Standing on a seat on the back of the hand, this part lets one linkage of a data glove swing sideways and bend; 1,000 are needed a year, for 0 to 40 °C. From the swing axis at the seat's face, a pin rises through a 0.25 mm shim with a 4 mm shank up to 6.75 mm and an M3 thread up to 13.25 mm, and stop lugs 2.3 mm high stand 7 to 10.3 mm out, starting 117° either side of straight ahead for a ±30° swing, or 142° for ±55°. The bending axis lies 11.5 mm ahead and 11.5 mm up, where a notched tongue, 13.6 mm across and 3.1 mm thick, turns at most 85° up and 50° down from straight ahead on a 3 mm pin in two flanged bearings (6 x 2.5 mm, flange 7.2 mm) beside a sensor cap with an 11.4 mm spigot and a 1.6 mm screw 8.8 mm behind the axis; the link may be pushed with 5 N, 91 mm further out.

Two axes at right angles must be true to each other, because any tilt shows at the fingertip. I print the body in PA12 and ream the bearing seats and the foot's hole in one jig. The seats are 5.96 mm for a press fit.

The foot is a disc 10.6 mm across with two ears. They reach 10 mm out, are centred at ±63° and are 48° wide. Their edges at 87° meet the lugs after 30° or 55°, so one part serves both kinds of seat. A sideways push of 5 N, 102.5 mm from the swing axis, presses one ear on its lug with 60 N at a radius of 8.5 mm, and its root, 4.3 mm wide and 2.5 mm high, sees about 25 MPa, where PA12 bears some 48 MPa. An ear of half that angle would have a root only 2.2 mm wide, which would see about 95 MPa. The width lies forward, from 87° to 39°, away from the lugs.

The fork's slot is 3.3 mm wide, which leaves the tongue 0.2 mm. It is open to the top and front for the link's travel. A tooth 36° wide at its back runs in the tongue's notch and ends the bend.

The 4 mm bore is 7 mm deep, followed by a core hole for the M3 thread. The body ends 3.5 mm behind the swing axis, which leaves 1.5 mm of nylon behind the bore.

The part in build123d (millimetres):

```python
"""Swivel. The fork of a base pivot on its foot.

The origin lies on the bending axis, at the slot's face next to the sensor cap. Z runs along that axis to the cap, X points
ahead and Y down to the seat. The swing axis meets the seat's face at (-11.5, 11.5, -1.65).
"""

import math
from functools import cache
from build123d import *

HEAD_R = 7
FAR, SLOT_FAR, SLOT_NEAR, NEAR = -5.8, -3.3, 0, 3.5  # faces of the fork's two cheeks
MID = (SLOT_FAR + SLOT_NEAR) / 2
PLAY = 0.25  # under a foot, and between printed pieces
SLOT_R, SLOT_BACK = 7.4, 8.2
STOP_R, STOP_HALF = 4.2, 18  # a tooth in the fork runs in a notch of the tongue
LEAD_IN = 0.3
EDGE = 0.5
FORK_BEARING, SEAT_BEARING = (3, 6, 7.2), (4, 7, 8.2)  # MF63ZZ and MF74ZZ, shielded: bore, outside, flange
BEARING_W = 2.5
FLANGE_W = 0.6
BEARING_TOP = SLOT_NEAR + BEARING_W
PRESS = 0.04
PIN_PILOT, PIN_THREAD, PIN_PITCH, PIN_THREAD_L = 6.5, 3, 0.5, 6.5  # a swivel pin reaches 13 into its foot, and is screwed in
FOOT_BORE_L = PIN_PILOT + 0.5
FOOT_HOLE_L = PIN_PILOT + PIN_THREAD_L + 2
END_ROOM = 0.3  # only for bearings in a seat, not for the two in this fork
RECESS_D = 11.8
CAP_SCREW_X = -8.8
CAP_PILOT = (1.25, 4.8)
FOOT_R = 5.3
FOOT_H = 2.5
EAR_R = 10
EAR_ANGLE = 63
EAR_HALF = 24  # so wide that the ear's root bears a sideways push on the link
SWIVEL_BACK, SWIVEL_RISE, SWIVEL_L = 11.5, 11.5, 15  # the base pivot, from the spread axis, its seat and the swivel's back


def polar(r, angle):
    return r * math.cos(math.radians(angle)), r * math.sin(math.radians(angle))


def outline(points, radius=0):
    with BuildSketch() as face:
        with BuildLine():
            Polyline(*points, close=True)
        make_face()
        if radius:
            fillet(face.vertices(), radius)
    return face.sketch


def sector(r0, r1, a0, a1):
    with BuildSketch() as face:
        with BuildLine():
            for r in (r0, r1):
                CenterArc((0, 0), r, a0, a1 - a0)
            for a in (a0, a1):
                Line(polar(r0, a), polar(r1, a))
        make_face()
    return face.sketch


def turned(*profile):
    """A solid of revolution about Z from its (r, z) outline."""
    with BuildPart() as part:
        revolve(Plane.XZ * outline(profile), Axis.Z)
    return part.part


def pilot(d, depth):
    """A blind hole from z = 0 down, in which a screw forms its thread."""
    r = d / 2
    return turned((0, 0), (r + LEAD_IN, 0), (r, -LEAD_IN), (r, -depth), (0, -depth - 0.6 * r))


def rims(part, *levels):
    """The edges that lie flat at these heights."""
    return [e for e in part.edges() if any(all(abs((e @ t).Z - z) < 0.001 for t in (0, 0.3, 1)) for z in levels)]


def flange_seats(bearing):
    """The heights of the faces under the far and the near bearing's flange."""
    return FAR + FLANGE_W, BEARING_TOP - FLANGE_W - (END_ROOM if bearing == SEAT_BEARING else 0)


@cache
def bearing_bores(bearing):
    """Seats of both bearings and their flanges, the cap's recess and its screw hole."""
    r, flange = (bearing[1] - PRESS) / 2, bearing[2] / 2 + 0.2
    low, high = flange_seats(bearing)
    with BuildPart() as tool:
        add(turned((0, FAR), (flange, FAR), (flange, low), (r + LEAD_IN, low), (r, low + LEAD_IN), (r, high - LEAD_IN),
                   (r + LEAD_IN, high), (flange, high), (flange, BEARING_TOP), (RECESS_D / 2, BEARING_TOP),
                   (RECESS_D / 2, NEAR), (0, NEAR)))
        add(Pos(CAP_SCREW_X, 0, NEAR) * pilot(*CAP_PILOT))
    return tool.part


def fork_slot(floor):
    """The room for a tongue, down to Y = floor behind it, less the stop tooth."""
    with BuildSketch() as face:
        Circle(SLOT_R)
        add(outline([(-SLOT_BACK, -HEAD_R - 1), (SLOT_R, -HEAD_R - 1), (SLOT_R, floor), (-SLOT_BACK, floor)]))
        add(sector(STOP_R + 0.3, 2 * SLOT_BACK, 180 - STOP_HALF, 180 + STOP_HALF), mode=Mode.SUBTRACT)
    return Pos(Z=SLOT_FAR) * face.sketch


ON_SEAT = Pos(SWIVEL_BACK, -MID, SWIVEL_RISE) * Rot(X=-90)  # the base pivot of the swivel that stands on it


@cache
def foot():
    """The disc that turns on a seat, with two stop ears."""
    with BuildPart() as part:
        with BuildSketch(Plane.XY.offset(PLAY)):
            Circle(FOOT_R)
            for side in (-EAR_ANGLE, EAR_ANGLE):
                add(sector(FOOT_R - 1, EAR_R, side - EAR_HALF, side + EAR_HALF))
        extrude(amount=FOOT_H)
    return part.part


def foot_hole():
    """A reamed hole for the swivel pin's shank, and the core hole of the thread that draws it home."""
    r, core = SEAT_BEARING[0] / 2, (PIN_THREAD - PIN_PITCH) / 2
    return Pos(Z=PLAY) * turned((0, 0), (r + LEAD_IN, 0), (r, LEAD_IN), (r, FOOT_BORE_L), (core, FOOT_BORE_L + 0.6 * (r - core)),
                                (core, FOOT_HOLE_L), (0, FOOT_HOLE_L + 0.6 * core))


back, floor = -SWIVEL_L, SWIVEL_RISE - PLAY - FOOT_H + 1
with BuildPart() as part:
    with BuildSketch(Plane.XY.offset(FAR)):
        Circle(HEAD_R)
        add(outline([(0, -HEAD_R), (back + 1.5, -HEAD_R), (back, 1.5 - HEAD_R), (back, floor), (-6, floor), (0, HEAD_R - 1)]))
    extrude(amount=NEAR - FAR)
    fillet(rims(part, FAR, NEAR), EDGE)
    add(ON_SEAT.inverse() * foot())
    extrude(fork_slot(0), SLOT_NEAR - SLOT_FAR, mode=Mode.SUBTRACT)
    add(bearing_bores(FORK_BEARING), mode=Mode.SUBTRACT)
    add(ON_SEAT.inverse() * foot_hole(), mode=Mode.SUBTRACT)

result = part.part
```
